The base carries a six-axis welding arm and takes in its leads. Datum: waist axis at floor level, y to the rear.
- Bedplate: M16 threads at ±147, ±165 and ±165, ±116; 10 mm pins at −173, −173 and 173, 173.
- Waist reducer, fixed side: face at z 130, spigot 160, nine M12 threads on a 126 circle from 10°, reached from below; 8 mm diamond pin at radius 63, 30°.
- Turning above: reducer case, 199 across from z 143 and 250 from z 171; rim from z 196; a pointer that hangs from the rim to z 172, at radius 196 to 216, and meets the waist stop.
- A 70 mm cable tube with a 98 mm flange comes up the centre from below. The reducer's grease stands round it, in a bore of 73 mm, and is drained through the base.
- A 38 mm bundle lies one turn round the inside, at up to 141 mm radius.
- Rear: connector plate 248 x 110 at y 235; sliding waist stop on a face at y 198, z 146, taking 11.8 kN sideways.
- Left side: battery lid 74 x 80. Below: floor cover, 349 across.

Tilt 2,450 Nm, torque 2,400 Nm. Spatter, IP54. 400 a year.

Foot, cable room and reducer seat have to be one stiff body with a hollow inside, so I sand-cast it in ductile iron round a core. 400 a year pay for a pattern.

The foot bears only on four corner pads, about 90 mm wide and cut round on the inside by the floor opening; the rest is relieved by 4 mm, so less is milled and it can't rock on its middle. The reducer sits on a deck boss 22 mm thick, from z 108 to 130. The peak torque is 2,400 / 0.063 = 38 kN at the screw circle, or 4.2 kN for each M12.

The room below the deck is up to 176 mm in radius, but only 166 at its flat sides, and the bundle needs 141 + 19 = 160, so 6 mm are left there. Above the deck the barrel's wall is about 13 mm, and 10 at the rim's flat sides. A box at the rear gives the connector plate a flat face, and a pad over it carries the stop. Two drains lead water off the deck to the outside. Machined faces have 3 mm of stock, the drafted rear ones 2 to 5. They need two set-ups on a five-axis machine, as there is work at the rear, on the left and round the barrel too.

CAD program (build123d, mm):

```python
"""Base."""

import functools
import math
from dataclasses import dataclass, replace
from build123d import *

X, Y, Z = Vector(1, 0, 0), Vector(0, 1, 0), Vector(0, 0, 1)
FLOOR = Vector(0, 0, 0)  # origin of base and turret
DRAFT, STOCK = 1.5, 3  # of sand castings
LEAD = 0.5  # lead-in chamfer
SHEET = 3  # lids and covers
PITCH = {3: 0.5, 4: 0.7, 5: 0.8, 6: 1, 8: 1.25, 10: 1.5, 12: 1.75, 16: 2}
TAP_DRILL = {3: 2.5, 4: 3.3, 5: 4.2, 6: 5, 8: 6.8, 10: 8.5, 12: 10.2, 16: 14}
CLEARANCE = {3: 3.4, 4: 4.5, 5: 5.5, 6: 6.6, 8: 9, 10: 11, 12: 13.5, 16: 18}
HEAD = {3: 5.5, 4: 7, 5: 8.5, 6: 10, 8: 13, 10: 16, 12: 18, 16: 24}
KEY = {3: 2.5, 4: 3, 5: 4, 6: 5, 8: 6, 10: 8, 12: 10, 16: 14}
COUNTERBORE = {3: 6.5, 4: 8, 5: 10, 6: 11, 8: 15, 10: 18, 12: 20, 16: 30}
POINT = 1 / math.tan(math.radians(70))  # height of a 140 degree drill point, a millimetre of radius
LONG_POINT = 1 / math.tan(math.radians(59))  # of a long twist drill, 118 degrees
ADD, CUT, KEEP = Mode.ADD, Mode.SUBTRACT, Mode.INTERSECT


def spot(axis, level, u=0, v=0):
    """The point (u, v) of the plane across an axis. X: u, v = y, z. Y: x, z. Z: x, y."""
    return Vector(level, u, v) if axis.X else Vector(u, level, v) if axis.Y else Vector(u, v, level)


def polar(r, angle, centre=(0, 0)):
    return centre[0] + r * math.cos(math.radians(angle)), centre[1] + r * math.sin(math.radians(angle))


def ring(pcd, count, start=0, centre=(0, 0)):
    return [polar(pcd / 2, start + 360 * k / count, centre) for k in range(count)]


def grid(us, vs):
    return [(u, v) for k, v in enumerate(vs) for u in (us if k % 2 == 0 else us[::-1])]


def oblong(u0, u1, v0, v1, r=0):
    return [(u0, v0, r), (u1, v0, r), (u1, v1, r), (u0, v1, r)]


def centred(u, v, r=0, centre=(0, 0)):
    return oblong(centre[0] - u / 2, centre[0] + u / 2, centre[1] - v / 2, centre[1] + v / 2, r)


def square(size, r=0, centre=(0, 0)):
    return centred(size, size, r, centre)


def lean(height):
    return abs(height) * math.tan(math.radians(DRAFT))


def bends(corners):
    """For each corner (u, v, radius): its point, the directions in and out, the angle that it turns and its radius."""
    points = [Vector(*c[:2]) for c in corners]
    for k, c in enumerate(corners):
        way_in, way_out = (points[k] - points[k - 1]).normalized(), (points[(k + 1) % len(points)] - points[k]).normalized()
        yield points[k], way_in, way_out, math.atan2(way_in.cross(way_out).Z, way_in.dot(way_out)), c[2] if len(c) > 2 else 0


def grown(corners, by):
    """The same outline, larger all round."""
    hand = math.copysign(1, sum(b[3] for b in bends(corners)))
    out = []
    for point, way_in, way_out, angle, r in bends(corners):
        moved = point + (way_in + way_out).normalized().cross(Z) * (hand * by / math.cos(angle / 2))
        out.append((moved.X, moved.Y, max(r + by * hand * math.copysign(1, angle), 0) if r else 0))
    return out


def spans(corners):
    """The lines (start, end) and arcs (start, middle, end, signed radius) of an outline."""
    rounds = []
    for point, way_in, way_out, angle, r in bends(corners):
        back, bulge = r * abs(math.tan(angle / 2)), r / math.cos(angle / 2) - r
        middle = point + (way_out - way_in).normalized() * bulge if r else point
        rounds.append((point - way_in * back, middle, point + way_out * back, math.copysign(r, angle)))
    for this, following in zip(rounds, rounds[1:] + rounds[:1]):
        if this[3]:
            yield this
        if (following[0] - this[2]).length > 1e-5:
            yield this[2], following[0]


def sketch(corners, place):
    """The face inside an outline; place(u, v) says where it lies."""
    runs = [[place(p.X, p.Y) for p in span[:3]] for span in spans(corners)]
    return Face(Wire([Edge.make_line(*run) if len(run) == 2 else Edge.make_three_point_arc(*run) for run in runs]))


def across(axis, level, corners):
    return sketch(corners, lambda u, v: spot(axis, level, u, v))


def prism(axis, corners, start, end, mode=ADD):
    extrude(across(axis, start, corners), end - start, dir=axis, mode=mode)


def drafted(axis, corners, parting, *ends, mode=ADD):
    """A prism that has its outline at the first end, and widens by the draft toward the parting."""
    widest = lean(ends[0] - parting)
    levels = sorted([parting, *ends])
    loft([across(axis, h, grown(corners, widest - lean(h - parting))) for h in levels], ruled=True, mode=mode)


def turn(axis, profile, centre=(0, 0), mode=ADD):
    """Revolves a profile of corners (radius, level, fillet) about an axis through centre."""
    face = sketch(profile, lambda r, h: spot(axis, h, centre[0], centre[1] + r))
    revolve(face, Axis(spot(axis, 0, *centre), axis), mode=mode)


def disc(axis, d, start, end, centre=(0, 0), mode=ADD):
    turn(axis, [(0, start), (d / 2, start), (d / 2, end), (0, end)], centre, mode)


def bit(profile):
    """The solid of a profile about z, to be placed many times."""
    return Solid.revolve(sketch(profile, lambda r, h: Vector(r, 0, h)), 360, Axis.Z)


def cut(*features):
    """Takes holes, seats and flats out of the part."""
    for feature in features:
        add(feature, mode=CUT)


def frame(origin, axis, toward=None):
    """The place of a round piece: its z along axis, its x toward."""
    return Location(Plane(origin, x_dir=toward or (Y if axis.X else X), z_dir=axis))


@dataclass(frozen=True)
class Holes:
    """Plain holes from points, against up. fit: reamed."""
    points: tuple
    up: Vector
    d: float
    depth: float
    fit: bool = False

    def places(self, origin=FLOOR):
        at = Pos(origin) if isinstance(origin, Vector) else origin
        return [at * frame(p, self.up) for p in self.points]

    def seen_from(self, place):
        """The same pattern in the coordinates of a piece that stands at place."""
        own = Plane(place)
        return replace(self, points=tuple(own.to_local_coords(p) for p in self.points), up=own.to_local_coords(own.origin + self.up))

    def turned_over(self):
        return replace(self, up=-self.up)

    def repeated(self, profile):
        tool = bit(profile)
        return [tool.moved(place) for place in self.places()]

    def drilled(self):
        r = self.d / 2
        return self.repeated([(0, STOCK), (r, STOCK), (r, -self.depth), (0, -self.depth - r * POINT)])


@dataclass(frozen=True)
class Bolts(Holes):
    """Screws M d x depth whose heads bear at points and clamp grip. sunk: counterbore; wall: a thread that goes through;
    passage: the depth to which the tap drill runs on behind a plug."""
    grip: float = 0
    sunk: float = 0
    wall: float = 0
    passage: float = 0
    point: float = POINT
    kind: str = "ISO4762"

    @property
    def name(self):
        return f"{self.kind} M{self.d}x{self.depth}"

    @property
    def thread(self):
        return math.ceil(max(self.depth - self.grip, self.wall) + 2 * PITCH[self.d])

    @property
    def pilot(self):
        return self.passage or self.thread + math.ceil(2 * PITCH[self.d])

    def clear(self):
        r, wide, end = CLEARANCE[self.d] / 2, COUNTERBORE[self.d] / 2, -self.grip - LEAD
        top = [(0, self.sunk), (wide, self.sunk), (wide, 0), (r, 0)] if self.sunk else [(0, LEAD), (r, LEAD)]
        return self.repeated(top + [(r, end), (0, end)])

    def tapped(self):
        r, core, top = self.d / 2, TAP_DRILL[self.d] / 2, -self.grip
        steps = [(0, LEAD), (r, LEAD), (r, -self.thread), (core, -self.thread), (core, -self.pilot), (0, -self.pilot - core * self.point)]
        return self.repeated([(u, top + h) for u, h in steps])

    def threads(self):
        ends = [(p - self.up * self.grip, p - self.up * (self.grip + (self.wall or self.thread))) for p in self.points]
        return [{"male": False, "d": self.d, "pitch": PITCH[self.d], "from": list(a), "to": list(b)} for a, b in ends]

    def screws(self, origin=FLOOR):
        return [place * make_screw(self.kind, self.d, self.depth) for place in self.places(origin)]


def holes(up, level, spots, d, depth, fit=False):
    return Holes(tuple(spot(up, level, *s[:2]) for s in spots), up, d, depth, fit)


def bolts(up, level, spots, d, length, grip, **more):
    return Bolts(tuple(spot(up, level, *s[:2]) for s in spots), up, d, length, grip=grip, **more)


def plugs(up, level, spots, wall):
    """Threads through a wall, each for a screw plug M10."""
    return bolts(up, level, spots, 10, 10, 0, wall=wall, kind="ISO4026")


def dowels(up, level, spots, d):
    """Reamed holes for pins that stand about half in each of two pieces."""
    return holes(up, level, spots, d, 1.5 * d + 1, fit=True)


@dataclass(frozen=True)
class Seat:
    """A bore from mouth to floor, levels along the axis of up. fit: H7, with a lead-in; cored: the hole that it starts from."""
    up: Vector
    d: float
    mouth: float
    floor: float
    centre: tuple = (0, 0)
    cored: float = 0
    fit: bool = False

    def bored(self):
        r, depth, c = self.d / 2, abs(self.mouth - self.floor), LEAD * self.fit
        wall = [(r + c, STOCK), (r + c, 0), (r, -c)] if c else [(r, STOCK)]
        return bit([(0, STOCK), *wall, (r, -depth), (0, -depth)]).moved(frame(spot(self.up, self.mouth, *self.centre), self.up))


@dataclass(frozen=True)
class Flat:
    """A milled face at a level along the axis of up; all within its outline goes, to the height over."""
    up: Vector
    level: float
    outline: list
    over: float = 2 * STOCK

    def milled(self):
        return Solid.extrude(across(self.up, self.level, self.outline), self.up * self.over)


@functools.cache
def make_screw(kind, d, length):
    r, head, tip = d / 2, HEAD[d] / 2, min(0.12 * d, 0.6)
    shank = [(0, -length), (r - tip, -length), (r, tip - length), (r, 0)]
    top, key, socket = {"ISO4762": (d, KEY[d], 0.55 * d), "ISO7380": (0.55 * d, 0.625 * d, 0.33 * d), "ISO4026": (0, d / 2, 0.5 * d)}[kind]
    crown = {"ISO4762": [(head, 0), (head, 0.9 * d), (0.9 * head, d)],
        "ISO7380": [(0.95 * d, 0), (0.95 * d, 0.08 * d), (0.86 * d, 0.22 * d), (0.39 * d, top)], "ISO4026": []}[kind]
    with BuildPart() as screw:
        turn(Z, [*shank, *crown, (0, top)])
        prism(Z, ring(key / math.cos(math.pi / 6), 6), top - socket, top, CUT)
    return screw.part


@dataclass(frozen=True)
class Cycloid:
    """A cycloidal reducer along z: its case seats on z = 0, the input is at +z and the carrier's face at -out."""
    flange: float
    flange_t: float
    nose: float
    pilot: float
    back: float
    out: float
    spigot: float
    bore: float
    ratio: float

    @property
    def face_ring(self):
        """The bore of the O-ring in the carrier's face, which lies between the grease and the screws."""
        return self.bore + 8


J1_UNIT = Cycloid(250, 25, 28, 199, 9, 66, 160, 73, 36.75)  # size 100C; input against case, on which the motor rides


@dataclass(frozen=True)
class Clamp:
    """Two halves, 30 wide, that are squeezed round a bundle of cables."""
    bore: float
    length: float
    half: float
    pitch: float


WAIST_CLAMP = Clamp(38, 71, 29, 52)
CLAMP_PLATE_T = 3


@dataclass(frozen=True)
class ClampSeat:
    """A clamp that stands on foot, with its screws side by side along a direction; wall: threads that go through."""
    clamp: Clamp
    foot: Vector
    up: Vector
    along: Vector
    screw: int
    wall: float = 0

    @property
    def centre(self):
        return self.foot + self.up * self.clamp.half

    @property
    def bolts(self):
        grip = 2 * self.clamp.half + CLAMP_PLATE_T
        heads = tuple(self.foot + self.up * grip + self.along * (side * self.clamp.pitch / 2) for side in (-1, 1))
        return Bolts(heads, self.up, 6, self.screw, grip=grip, wall=self.wall)

    def halves(self):
        return [frame(self.centre, way, self.along) * make_clamp_half(self.clamp) for way in (-self.up, self.up)]

    def cover(self):
        return frame(self.centre + self.up * self.clamp.half, self.up, self.along) * make_clamp_plate(self.clamp)


def clamp_block(c, high):
    prism(Z, oblong(-c.length / 2, c.length / 2, -15, 15, 5), 0, high)
    cut(bolts(Z, high, [(-c.pitch / 2, 0), (c.pitch / 2, 0)], 6, 0, high).clear())


@functools.cache
def make_clamp_half(c):
    """Its parting face is on z = 0; the cables run along y."""
    with BuildPart() as half:
        clamp_block(c, c.half)
        disc(Y, c.bore, -15, 15, mode=CUT)
    return half.part


@functools.cache
def make_clamp_plate(c):
    with BuildPart() as cover:
        clamp_block(c, CLAMP_PLATE_T)
    return cover.part


FOOT, FOOT_TOP, FOOT_RELIEF, FOOT_PAD = 370, 26, 4, 90
BASE_R, BASE_FLARE_R, BASE_TOP, BASE_WALL = 182, 202, 193, 13
TURRET_UNDER = 196  # the seat of the J1 reducer's case
DECK_TOP, DECK_UNDER = TURRET_UNDER - J1_UNIT.out + 6, 108
CEILING, DECK_T = 116, 15  # round the deck's boss
PLUG_BOX = (128, 235, 122)  # half width, rear face, height
PLUG_WINDOW = oblong(-108, 108, 24, 102, 12)
WAIST_TUBE_D = 70
WAIST_TUBE_FLANGE = (98, 5)
FLOOR_LIP_R, FLOOR_LIP_TOP, FLOOR_COVER_D, FLOOR_COVER_AT = 160, 22, 349, 8  # a cover shuts the cable room from below
CABLE_ROOM_R = 176  # at its widest, so that a wall stands behind the anchors' counterbores
ANCHOR_SPOTS = [(sx * u, sy * v) for sx, sy in grid((-1, 1), (-1, 1)) for u, v in ((147, 165), (165, 116))]
ANCHORS = bolts(Z, FOOT_TOP - 2, ANCHOR_SPOTS, 16, FOOT_TOP - 2, FOOT_TOP - 2, sunk=90)  # M16 x 60, drawn down to the bedplate
FOOT_DOWELS = holes(-Z, 0, [(-173, -173), (173, 173)], 10, FOOT_TOP + 4, fit=True)
DECK_PLUGS = plugs(Z, CEILING + DECK_T, ring(270, 4, 45), DECK_T)  # their holes hold the casting for machining
DECK_DRAINS = [Holes((spot(Z, CEILING + DECK_T + 4, *polar(BASE_R + 1, a)),), spot(Z, 0, *polar(1, a)), 8, 28) for a in (55, 125)]  # outward
FLOOR_COVER_SEAT = Seat(-Z, FLOOR_COVER_D + 1, 0, FLOOR_COVER_AT, cored=2 * FLOOR_LIP_R)
FLOOR_COVER_BOLTS = bolts(-Z, FLOOR_COVER_AT - SHEET, ring(335, 8, 22.5), 5, 10, SHEET, kind="ISO7380")
FOOT_FACE = Flat(-Z, 0, square(FOOT + 20))
BASE_RIM = Flat(Z, BASE_TOP, square(FOOT + 20))
DECK_FACE = Seat(Z, 200, DECK_TOP + STOCK, DECK_TOP, cored=64)
J1_CARRIER_SEAT = Seat(Z, J1_UNIT.spigot, DECK_TOP, TURRET_UNDER - J1_UNIT.out, cored=64, fit=True)
DECK_SPOTFACE = Seat(-Z, 170, DECK_UNDER - STOCK, DECK_UNDER, cored=64)
WAIST_TUBE_SEAT = Seat(-Z, WAIST_TUBE_D, DECK_UNDER, J1_CARRIER_SEAT.floor + 1, cored=64, fit=True)
J1_DRAIN_OUT, J1_DRAIN_HIGH = spot(Z, 0, *polar(1, 190)), CEILING + DECK_T / 2
J1_SUMP = Seat(Z, J1_UNIT.bore, J1_CARRIER_SEAT.floor, J1_DRAIN_HIGH - 4.5, cored=64)
J1_DRAIN = Bolts((J1_DRAIN_OUT * BASE_R + Z * J1_DRAIN_HIGH,), J1_DRAIN_OUT, 10, 10, grip=-1, passage=85, point=LONG_POINT, kind="ISO4026")
J1_DRAIN_STEP = BASE_R - J1_DRAIN.grip - J1_DRAIN.passage
J1_DRAIN_WAY = Holes((J1_DRAIN_OUT * J1_DRAIN_STEP + Z * J1_DRAIN_HIGH,), J1_DRAIN_OUT, 6.5, J1_DRAIN_STEP - WAIST_TUBE_D / 2)
J1_CARRIER_BOLTS = bolts(-Z, DECK_UNDER, ring(126, 9, 10), 12, 40, J1_CARRIER_SEAT.floor - DECK_UNDER)
J1_DOWEL = dowels(Z, J1_CARRIER_SEAT.floor, [polar(63, 30)], 8)
WAIST_TUBE_BOLTS = bolts(-Z, DECK_UNDER - WAIST_TUBE_FLANGE[1], ring(85, 4, 45), 5, 14, WAIST_TUBE_FLANGE[1])
PLUG_FACE = Flat(Y, PLUG_BOX[1], oblong(-140, 140, -10, 140), 10)
PLUG_PLATE_T = 5
PLUG_PLATE_BOLTS = bolts(Y, PLUG_BOX[1] + PLUG_PLATE_T, grid((-116, 0, 116), (15, 111)), 5, 12, PLUG_PLATE_T)
BASE_CLAMP_R, BASE_CLAMP_ANGLE = 127, 35  # the fixed end of the loop that takes the waist's turn
BASE_CLAMP = ClampSeat(WAIST_CLAMP, spot(Z, CEILING, *polar(BASE_CLAMP_R, BASE_CLAMP_ANGLE)), -Z, spot(Z, 0, *polar(1, BASE_CLAMP_ANGLE)), 70, DECK_T)
LUG_T = 0.8
BASE_EARTH = bolts(-Z, DECK_UNDER - LUG_T, [polar(72, 150)], 6, 10, LUG_T)  # on bare metal
ZERO_MARK = holes(-Y, 1 - BASE_R, [(0, 166)], 3, 3)  # under the waist pointer
BATTERY_AT = (189, 81)
BATTERY_WINDOW = centred(50, 68, 3)
BATTERY_PLACE = frame(spot(X, -PLUG_BOX[0] - lean(PLUG_BOX[2] - BATTERY_AT[1]), *BATTERY_AT), -X.rotate(Axis.Y, DRAFT), -Y)
BATTERY_LID_BOLTS = bolts(Z, SHEET, grid((-31, 31), (-24, 24)), 4, 10, SHEET)
BATTERY_LID_THREADS = BATTERY_LID_BOLTS.seen_from(BATTERY_PLACE.inverse())
STOP_FACE = 198
STOP_HIGH = 146
STOP_PITCH = 84
STOP_SHOULDER = (12, 12.25)
STOP_FLAT = Flat(Y, STOP_FACE, oblong(-70, 70, PLUG_BOX[2] + 2, 175))
STOP_BOLTS = bolts(Y, STOP_FACE + STOP_SHOULDER[1], [(side * STOP_PITCH / 2, STOP_HIGH) for side in (-1, 1)], 10, STOP_SHOULDER[1] + 16, STOP_SHOULDER[1])
BASE_TAPS = PLUG_PLATE_BOLTS, BASE_EARTH, BASE_CLAMP.bolts, BATTERY_LID_THREADS, STOP_BOLTS, J1_DRAIN


def base_flare(inset, bottom, top):
    """The barrel, which flares to the foot and is flat where it meets the foot's sides."""
    turn(Z, [(0, bottom), (BASE_FLARE_R - inset, bottom), (BASE_FLARE_R - inset - 0.5, 18), (BASE_R + 1 - inset, 100, 110 - 5 * inset),
        (BASE_R + 1 - inset - lean(top - 100), top), (0, top)])
    drafted(Z, square(FOOT - 2 - 2 * inset - 2 * lean(top + 5), 30), -4, top + 1, mode=KEEP)


@functools.cache
def base_pattern():
    half, rear, high = PLUG_BOX
    inner = BASE_R - BASE_WALL
    with BuildPart() as body:
        base_flare(0, 10, BASE_TOP + STOCK)
        drafted(Z, square(FOOT, 10), FOOT_RELIEF, FOOT_TOP)
        for corner in square(FOOT - FOOT_PAD):
            drafted(Z, square(FOOT_PAD - 1, 10, corner), FOOT_RELIEF, -STOCK)
        drafted(Z, oblong(-half, half, 110, rear + STOCK - 1, 8), FOOT_RELIEF, high)
        drafted(Z, oblong(-56, 56, 160, STOP_FACE + STOCK - 1, 6), high - 1, STOP_HIGH + 18)
        turn(Z, [(0, DECK_TOP + STOCK), (88, DECK_TOP + STOCK), (95, CEILING + DECK_T, 5), (inner - 2, CEILING + DECK_T, 10),
            (inner, BASE_TOP + 4), (0, BASE_TOP + 4)], mode=CUT)
    return body.part


@functools.cache
def base_core():
    boss = DECK_UNDER - STOCK
    with BuildPart() as core:
        base_flare(BASE_WALL + 2, -STOCK, CEILING)
        turn(Z, [(FLOOR_LIP_R, -STOCK), (BASE_FLARE_R, -STOCK), (BASE_FLARE_R, CEILING), (CABLE_ROOM_R - lean(CEILING), CEILING),
            (CABLE_ROOM_R, FLOOR_LIP_TOP + 1.5, 5), (FLOOR_LIP_R, FLOOR_LIP_TOP, 3)], mode=CUT)
        turn(Z, [(0, boss), (80, boss), (88, CEILING + 1), (0, CEILING + 1)], mode=CUT)
        turn(Z, [(0, 100), (32, 100), (31, DECK_TOP + STOCK), (0, DECK_TOP + STOCK)])
        prism(Y, PLUG_WINDOW, 100, PLUG_BOX[1] + 12)
        prism(X, [(BATTERY_AT[0] + u, BATTERY_AT[1] + v, r) for u, v, r in BATTERY_WINDOW], -PLUG_BOX[0] - 12, -PLUG_BOX[0] + 30)
    return core.part


with BuildPart() as base:
    add(base_pattern())
    cut(base_core(), [f.milled() for f in (FOOT_FACE, BASE_RIM, PLUG_FACE, STOP_FLAT)])
    cut(*(s.bored() for s in (DECK_FACE, J1_CARRIER_SEAT, J1_SUMP, DECK_SPOTFACE, WAIST_TUBE_SEAT, FLOOR_COVER_SEAT)))
    cut(ANCHORS.clear() + J1_CARRIER_BOLTS.clear() + WAIST_TUBE_BOLTS.tapped() + FLOOR_COVER_BOLTS.tapped() + J1_DOWEL.drilled())
    cut([hole for h in (FOOT_DOWELS, ZERO_MARK, *DECK_DRAINS, J1_DRAIN_WAY) for hole in h.drilled()])
    cut([hole for b in (DECK_PLUGS, *BASE_TAPS) for hole in b.tapped()])

result = base.part
```
